Two bars under the sliding plate of a wafer stage back up the outer rails of its Y ways. One design should serve both sides. Measure from the optical axis and that plate's underside.

The rails are 200 mm long, hang 6 mm below the plate and have screws every 25 mm, from y −87.5 to 87.5. Their outer faces lie at x −92 and 91.5. The right rail must be pushed inward to set the preload, with a key from the right.

The plate has M4 threads at x ±99, y 0, ±42.5 and ±85, and 3 mm dowels at x ±99, y ±73. A nut tab sweeps below the left bar, 11.5 mm under the plate. A drive bed begins at x −109 and a sensor bracket at x 106.5.

The side push reaches 340 N. It works in a clean room, and we need 200 a year.

Each bar is a straight shoulder for a rail, milled from 6061-T6, 14 mm wide and 208 mm long. Centred on x ±99, it touches the left rail and stands 0.5 mm off the right one, which leaves room for preload. At 10 mm thick it clears the nut tab by 1.5 mm, so the M4 heads are sunk 4.2 mm.

Eight M3 cross threads take the preload set screws when the bar sits on the right. They lie 3 mm below the plate, halfway down the exposed rail. Six stand opposite rail screws. The end two move out from 87.5 to 92 mm, because at 87.5 they would cut into the M4 holes at 85.

The dowel holes are 3.1 mm, so the bar slips on and is pushed outward against its dowels before the screws are tightened. The side push then lands on steel: 340 / (2 × 7.1) = 24 MPa in shear.

CAD program (FreeCAD, mm):

```python
"""Guide bar. The origin is the middle of its lower face: 10 below the plate's underside, at x -99 or 99 from the optical axis."""

import FreeCAD as App
import Part
from FreeCAD import Vector


def grid(xs, ys):
    return [(x, y) for x in xs for y in ys]


def both(size, middle=0):
    return (middle - size, middle + size)


def row(count, pitch, middle=0):
    return [middle + (k - (count - 1) / 2) * pitch for k in range(count)]


CLEAR = {2: 2.4, 2.5: 2.9, 3: 3.4, 4: 4.5}
COUNTERBORE = {2.5: 5.2, 3: 6, 4: 8}
FRONT = -104
WAY_PITCH = 25
Y_WAY_L = 200
Y_WAY_ROW = row(Y_WAY_L // WAY_PITCH, WAY_PITCH)
BAR_W, BAR_T, BAR_SINK = 14, 10, 4.2
BAR_SCREWS = row(5, 42.5)
BAR_DOWELS = both(73)
DOWEL_SLIP, BAR_SPARE = 3.1, (0, 22.5)  # a bar slips over its dowels and is pushed outward against them
Y_PRELOAD = grid([*Y_WAY_ROW[1:-1], *both(92)], [7])


def upright(d, x, y):
    return Part.makeCylinder(d / 2, BAR_T + 2, Vector(x, y, -1))


def counterbored(d, sink, x, y):
    head = Part.makeCylinder(COUNTERBORE[d] / 2, sink + 1, Vector(x, y, -1))
    return head.fuse(Part.makeCylinder(CLEAR[d] / 2, BAR_T + 1, Vector(x, y, 0)))


bar = Part.makeBox(BAR_W, -2 * FRONT, BAR_T, Vector(-BAR_W / 2, FRONT, 0))
holes = [counterbored(4, BAR_SINK, x, y) for x, y in grid([0], BAR_SCREWS)]
holes += [upright(DOWEL_SLIP, x, y) for x, y in grid([0], BAR_DOWELS)]
holes.append(upright(3, *BAR_SPARE))
holes += [
    Part.makeCylinder(3 / 2, BAR_W + 2, Vector(-BAR_W / 2 - 1, y, z), Vector(1, 0, 0))
    for y, z in Y_PRELOAD
]

result = bar.cut(holes).removeSplitter()
Part.show(result)
```
